This part holds the standard-size servo that pulls out a track clutch on a stair-climbing wheelchair; it stands on the flat face of a 12 mm aluminium plate that has two 5.5 mm holes 36 mm apart. The servo's body, 40 mm along the line of those holes and 20 mm across, must be centred between them with its middle 40 mm above the plate, and its ears have four holes for M3 on a pattern of 48 x 10 mm. The servo gives at most 1.2 N m; its lever draws the clutch away from the plate by a roller 10 mm from the servo's axis and 19.5 mm in front of the mount. The servo has to go in and out without disturbing the plate; two mounts are needed each year.

The forces are small: 1.2 N m on a 10 mm lever is 120 N, toward the plate. It acts 24.5 mm from the middle of the mount's thickness, so it bends the two arms to about 10 N/mm2, where 6061-T6 yields at about 240, and pulls each M5 with some 230 N. What matters is that the servo sits square and comes out easily, so the mount is a flat fork, milled from 10 mm 6061 plate.

- **Open slot, 41 wide:** it passes the 40 mm body with 0.5 a side. The slot's floor is 4 below the body, so its 4.5 mm corner radii, left by the cutter, don't touch the servo.
- **Arms 8.5 wide:** each takes two M3 threads, 24 from the middle, with 2 mm of metal left towards the slot.
- **Foot:** solid for 26 mm above the plate, with two M5 threads 10 deep in its edge, 36 apart. The 10 mm thickness leaves 2.5 mm on each side of an M5, and this sets the thickness, not the load.

The screws come through the plate from behind, so the mount needs no flange.

The part in OpenSCAD (millimetres):

```openscad
// Servo mount. X is the height above the plate, Y runs along the line of its two holes, and the servo's ears lie on the face Z = 0.

$fn = 96;
eps = 0.01;

M5_COARSE = 0.8;
CLUTCH_PLATE_T = 12;
INNER_PLATE_Y = 138;
DOG_H = 5.5;
DOGS_Y = 176;
SHIFT = 6;
SLEEVE = [[27, DOG_H], [40, 9.5], [50, 4], [40, 2]];  // nose, body, flange, rim
LEVER_T = 5;
SHIFT_ROLLER = [[4, LEVER_T], [6, 0.5], [8, 5]];
SHIFT_GAP = 0.1;  // it only pulls the sleeve out, by the flange; the spring alone puts it in
SHIFT_Y = DOGS_Y + DOG_H + SLEEVE[1][1] - SHIFT_GAP - SHIFT_ROLLER[2][0] / 2;
SERVO_Y = SHIFT_Y + (SHIFT + SHIFT_GAP) / 2;
SERVO_MOUNT_T = 10;
SERVO_EARS = [for (x = [-5, 5], y = [-24, 24]) [x, y]];
SERVO_FEET = [-18, 18];

reach = SERVO_Y - INNER_PLATE_Y - CLUTCH_PLATE_T;

// A blind thread down from the origin, and the tap drill's hole under it.
module tapped(d, pitch, depth) {
    core = (d - pitch) / 2;
    floor_z = depth + 2.5 * pitch;
    rotate_extrude()
        polygon([
            [0, eps], [d / 2, eps], [d / 2, -depth], [core, -depth],
            [core, -floor_z], [0, -floor_z - 0.6 * core]
        ]);
}

module fork() {
    difference() {
        hull() {
            translate([0, -29]) square([1, 58]);
            for (y = [-27, 27])
                translate([reach + 9 - 2, y]) circle(r = 2);
        }
        // the servo's body, open at the far end
        hull() {
            for (y = [-16, 16])
                translate([reach - 14 + 4.5, y]) circle(r = 4.5);
            translate([reach, -20.5]) square([9 + 1, 41]);
        }
    }
}

difference() {
    linear_extrude(SERVO_MOUNT_T) fork();

    for (p = SERVO_EARS)
        translate([reach + p[0], p[1], -eps])
            cylinder(d = 3, h = SERVO_MOUNT_T + 2 * eps);

    for (y = SERVO_FEET)
        translate([0, y, SERVO_MOUNT_T / 2])
            rotate([0, -90, 0])
                tapped(5, M5_COARSE, 10);
}
```
